An operator's hand-held panel plugs into a round socket on the side of a machine column. The column is a closed tube, and nobody can hold a nut inside it. This part carries the socket.

From the socket's axis:

- Socket: M16 body with a 19 mm flange in front and a nut of 19 mm across flats, 3 mm thick, behind.
- Column: flat face with a 26 mm hole on the axis, and M4 threads 23 mm to either side, level with it. They were set after welding and may stray by half a millimetre.
- The plug's coupling ring is 20 mm across and must be free to turn by hand.
- A tug on the cable can pull the socket straight out with 100 N.
- Room on the column: 80 x 45 mm.

Indoor use, often touched. 150 a year.

The socket can be tightened on the bench if it sits in a loose plate, with its nut dropping into the column's 26 mm hole. So the part is flat: 64 x 32 mm, a 16.3 mm hole in the middle and two screw holes 46 mm apart.

Thickness follows from the tug. 100 N midway between the screws gives 100 x 46 / 4 = 1,150 N mm. Beside the socket's hole only 15.7 mm of width is left. At 2 mm that means 110 MPa, safe in 304 stainless. At 1.2 mm it would be 305 MPa and the plate would stay bent.

The screw holes are 5.5 mm for M4, which absorbs the threads' half millimetre. The screw heads lie more than 9 mm outside the coupling ring. Laser cutting does the whole outline, with 4 mm corners, and tumbling takes off the edges. Stainless needs no paint that plugs and fingers would wear away.

The model, in CadQuery:

```python
"""Socket plate."""

import cadquery as cq

LOOSE = 5.5  # for M4 in welded or folded sheet, whose holes stray
LINE_SOCKET_D = 16
SOCKET_PLATE = (64, 32)
SOCKET_PLATE_PITCH = 46
BRACKET_T = 2


def make_socket_plate():
    """Carries the panel's socket over the column's hole. The socket's axis is z and the front face z = 0; y runs level, and x points down."""
    return (
        cq.Workplane("XY")
        .rect(*SOCKET_PLATE[::-1])
        .extrude(-BRACKET_T)
        .edges("|Z")
        .fillet(4)
        .cut(cq.Workplane("XY").circle((LINE_SOCKET_D + 0.3) / 2).extrude(-BRACKET_T))
        .cut(
            cq.Workplane("XY")
            .pushPoints([(0, -SOCKET_PLATE_PITCH / 2), (0, SOCKET_PLATE_PITCH / 2)])
            .circle(LOOSE / 2)
            .extrude(-BRACKET_T)
        )
    )


result = make_socket_plate()
```
